The rear half of a loose floor in a cat house must come out by hand for washing, before the front half and without tools; one is needed for each of 2,000 houses a year. It lies on two ledges that stand 12 mm out from side walls 479 mm apart, and has 232 mm between the front half's edge and the rear wall. On its way up it has to pass a second pair of ledges, 308 mm above the first and only 455 mm apart, and in use it carries 150 N of cats and damp bedding.

The panel has to span 455 mm between ledges, yet pass a gap of the same 455 mm, so it must come up tilted. I make it 475 mm long and 230 mm wide. That leaves 2 mm of play at each end and at the rear wall, and about 10 mm on each ledge. Tilted by 30° it needs only 416 mm.

A 25 mm finger hole lies on the centre line, 170 mm from the middle, so the pull lifts one end first and starts the tilt. The hole's edge is 55 mm from the panel's end, clear of the ledge below.

The material is 9 mm plywood, CNC routed and painted. It stays flat when washed, where a solid board this wide would cup. With 150 N at mid-span the stress is about 5.5 MPa and the sag 3 to 4 mm.

The model, in CadQuery:

```python
"""Lower floor. The rear half, which comes out first."""

import cadquery as cq

width = 500
depth = 515
frame_t = 18
floor_t, floor_play = 9, 2
finger_d = 25
finger_at = (0, 170)
floor_w, floor_l = width - 2 * (frame_t + floor_play), depth - 2 * (frame_t + floor_play)

w = floor_w / 2
hole_d = finger_d
hole_at = finger_at

result = (
    cq.Workplane("XY")
    .box(w, floor_l, floor_t)
    .faces(">Z")
    .workplane(origin=(0, 0, 0))
    .pushPoints([hole_at])
    .hole(hole_d)
)
```
